Please design the pad that goes between a column's steel drive plate and the lower bearing block of an upright ball screw.

Datum: the point on the drive plate's front face behind the screw's axis, level with the block's lower end; x to the right, z up. The block's foot covers x -30 to 30 and z 0 to 25. Its centre height is 25 mm, but the screw's axis must stand 29.76 mm off the drive plate. Two M6 screws at (±23, 6) pass through the block and your pad into the plate.

Two 3 mm dowels, pressed into the plate at (-31.5, 5.5) and (-31.5, 19.5), stand 7.2 mm off it. The pad hangs on them during assembly, and the block's left side must rest against them.

The screw pushes up or down with 150 N. The plate ends at x 42, and a motor shelf lies 44.5 mm below the datum. Dry indoor use. One a year.

The thickness comes first: 29.76 - 25 = 4.76 mm. That is 3/16 inch stock plate, so the pad needs no machining on its faces. Mild steel S235 suits the clamped joint, and for a single piece laser cutting needs no tooling.

The dowels stand 7.2 mm off the drive plate, so about 2.5 mm remains proud of the pad as a shoulder for the block. Their holes are 3.1 mm, free enough to hang the pad by hand, and are drilled. The two M6 holes are 6.6 mm.

The outline is 80 x 50 mm with 5 mm corners. At 40 mm to each side it stays inside the plate's edge at 42 and leaves 7 mm of steel outside the dowel holes. It reaches from 25.5 mm below the datum to 24.5 above, so it backs all but the top 0.5 mm of the block's foot. The 150 N passes by friction under the M6 screws. Powder coat keeps rust off the edges and the front face around the block's foot. The rear face, the foot's seat and all four holes are masked: at 0.06 to 0.1 mm thick, the coat would close the dowel holes to 2.98 mm or less and push the screw's axis out by 0.12 to 0.2 mm. Covered and dry, the bare steel there needs no coat.

CAD program (CadQuery, mm):

```python
"""Lower pad.

The origin is in the middle of its rear face, 0.5 mm below the brief's datum; x runs right, y up and z toward the block.
BK_Z, BF_Z and PADS_Z are heights above the desk; the brief's datum is at BK_Z.
"""

import cadquery as cq

PLATE = 4.76  # 3/16 inch steel and aluminium
CLEAR = {2: 2.4, 2.5: 2.9, 3: 3.4, 4: 4.5, 5: 5.5, 6: 6.6}  # clearance hole for each screw size
DOWEL = 3
DOWEL_SLIP = 3.1
PAD_W, PAD_H, PAD_R = 80, 50, 5
BLOCK_W = 60
BLOCK_BOLTS = 46
BLOCK_PINS = 14
BK_Z = 205.5
BK_L = 25
BK_BOLT = 6
BF_Z, BF_L = 662, 20
BLOCK_BOLTS_Z = (BK_Z + BK_BOLT, BF_Z + BF_L / 2)
PADS_Z = (205, BF_Z + BF_L / 2)


def both(width, centre=0):
    return centre - width / 2, centre + width / 2


BLOCK_HOLES = [(x, z) for z in BLOCK_BOLTS_Z for x in both(BLOCK_BOLTS)]
SHOULDER_PINS = [(-(BLOCK_W + DOWEL) / 2, z) for middle in (BK_Z + BK_L / 2, BF_Z + BF_L / 2) for z in both(BLOCK_PINS, middle)]


def on_pad(places, middle_z):
    """Those of the drive plate's holes that go through the pad at this height, from its middle."""
    return [(x, z - middle_z) for x, z in places if abs(z - middle_z) < PAD_H / 2]


middle_z = PADS_Z[0]

result = (
    cq.Workplane("XY")
    .box(PAD_W, PAD_H, PLATE, centered=(True, True, False))
    .edges("|Z")
    .fillet(PAD_R)
    .faces(">Z")
    .workplane()
    .pushPoints(on_pad(BLOCK_HOLES, middle_z))
    .hole(CLEAR[6])
    .faces(">Z")
    .workplane()
    .pushPoints(on_pad(SHOULDER_PINS, middle_z))
    .hole(DOWEL_SLIP)
)
```
